Inside the stem of a grill thermometer, a heat-driven coil turns a thin shaft. The coil is four times as wide as the shaft, and this part bridges the gap.

Heights run towards the dial, from the end of the coil.

- Shaft: straight stainless wire, Ø0.8, passing right through.
- Coil: 0.2 × 2 mm strip, bore 3.2 mm, pitch 2.5 mm. Its last half turn is held here, and its end must be located lengthwise at 0.
- The free turns tighten to a bore of 2.96 mm at 450 °C and must not be touched.
- Tube round it all: bore 4.0 mm. No rubbing.
- Torque is tiny, about 0.024 N·mm per kelvin of lag, but any slip spoils the calibration.
- Service: dry, 450 °C, for years.
- Quantity: 20,000 a year.

Slip is the danger, not load, and at 450 °C a weld is the sure answer. Stainless 304 welds to both coil and shaft. The part is small and round, so it is turned, drilled and parted off in one run.

A rim of Ø3.5, 0.8 mm thick, gives the coil's end a shoulder to butt against, which sets its position. It clears the tube by 0.25 mm a side.

The half turn that is held climbs 0.5 × 2.5 = 1.25 mm, so the arbor is that long. At Ø3.15 it slips into the 3.2 mm bore with 0.025 mm a side, close enough for a seam along the strip's edge nearest the rim.

Past the lap the arbor tapers to Ø2.4 over 0.65 mm. This guides the coil on and draws away from the first free turn as it tightens. The hole is 0.85 mm, so the collar slides along the wire to its place before welding.

The model, in OpenSCAD:

```openscad
// Collar.

$fn = 96;

wire_hole = 0.85;  // the collar slides on the shaft to its place and is then welded to it
helix_pitch = 2.5;
lap_turns = 0.5;  // each end is welded along its whole lap, against a shoulder
arbor_d = 3.15;
pilot_d = 2.4;
taper_l = 0.65;
collar_d = 3.5;
collar_h = 0.8;
arbor_l = lap_turns * helix_pitch;

rotate_extrude()
    polygon([
        [wire_hole / 2, collar_h],
        [collar_d / 2, collar_h],
        [collar_d / 2, 0],
        [arbor_d / 2, 0],
        [arbor_d / 2, -arbor_l],
        [pilot_d / 2, -arbor_l - taper_l],
        [wire_hole / 2, -arbor_l - taper_l],
    ]);
```
